An air cylinder pushes the discharge plug of a mixer through the wall of its chute. This piece joins the cylinder to a round pad on that wall. All positions are from the rod's axis.

- Cylinder, ISO 15552, bore 100: body 114 square, spigot 55 diameter and 18 long, four M10 threads 19 deep on an 89 square, rod 25. Its front air port is in the middle of the underside, 21 behind the mounting face, and holds an elbow 16 thick that reaches 35 down.
- Pad: a recess 168.1 diameter and 3 deep, which is bored in line with the plug's seat; four M8 threads 14 deep on a 144 circle.
- A soft rod wiper, 45 across, lies in the pad's bore. The mount must keep it in.
- Force: 4712 N, pulling the cylinder off the pad.
- The cylinder comes off the pad as a unit, with tools from outside only.
- Washed down daily. 12 a year.

The mount must centre on both neighbours, so it is a disc turned from 304: 168 across to fit the pad's recess, with a 55.1 mm register for the cylinder's spigot.

Thickness follows from the spigot. Its 18 mm need a register 20 deep, and 4 mm behind that make a web. The web's 30 mm hole passes the rod but holds back the 45 mm wiper. Total: 24 mm.

The two sets of screws go in from opposite sides. Four M10 come from the back into the cylinder, their heads sunk 11 mm so that the disc lies flat on the pad. Four M8 then come from the front. I put these on the cylinder's centre lines, where a radius of 72 clears the 57 mm half-width of its body and a key gets in. The lowest one is the exception: the elbow of the front air port stands in line with it, 21 - 16/2 = 13 mm off the disc, and blocks both key and screw. That elbow must be unscrewed first, which is also done from outside. Each M8 takes 4712/4 = 1180 N, and 13 mm of metal is left under every head.

The part in CadQuery (millimetres):

```python
"""Cylinder mount."""

import cadquery as cq

CLEAR = {4: 4.5, 5: 5.5, 6: 6.6, 8: 9, 10: 11, 12: 13.5, 16: 17.5, 20: 22}  # clearance holes
COUNTERBORE = {8: (15, 11), 10: (18, 11)}  # across, deep
MOUNT_D = 168
MOUNT_T = 24
MOUNT_BOLT_R = 72
CYL_HOLES = 89
CYL_SPIGOT = 55
CYL_ROD = 25

# ISO 15552 mounting, bore 100
mount = (
    cq.Workplane("XY")
    .circle(MOUNT_D / 2)
    .extrude(MOUNT_T)
    .faces(">Z")
    .edges()
    .chamfer(2)
)
mount = (
    mount.faces(">Z")
    .workplane(origin=(0, 0, MOUNT_T))
    .cboreHole(CYL_ROD + 5, CYL_SPIGOT + 0.1, 20)
)
mount = (
    mount.faces("<Z")
    .workplane(origin=(0, 0, 0))
    .rarray(CYL_HOLES, CYL_HOLES, 2, 2)
    .cboreHole(CLEAR[10], *COUNTERBORE[10])
)
mount = (
    mount.faces(">Z")
    .workplane(origin=(0, 0, MOUNT_T))
    .polarArray(MOUNT_BOLT_R, 0, 360, 4)
    .cboreHole(CLEAR[8], *COUNTERBORE[8])
)

result = mount
```
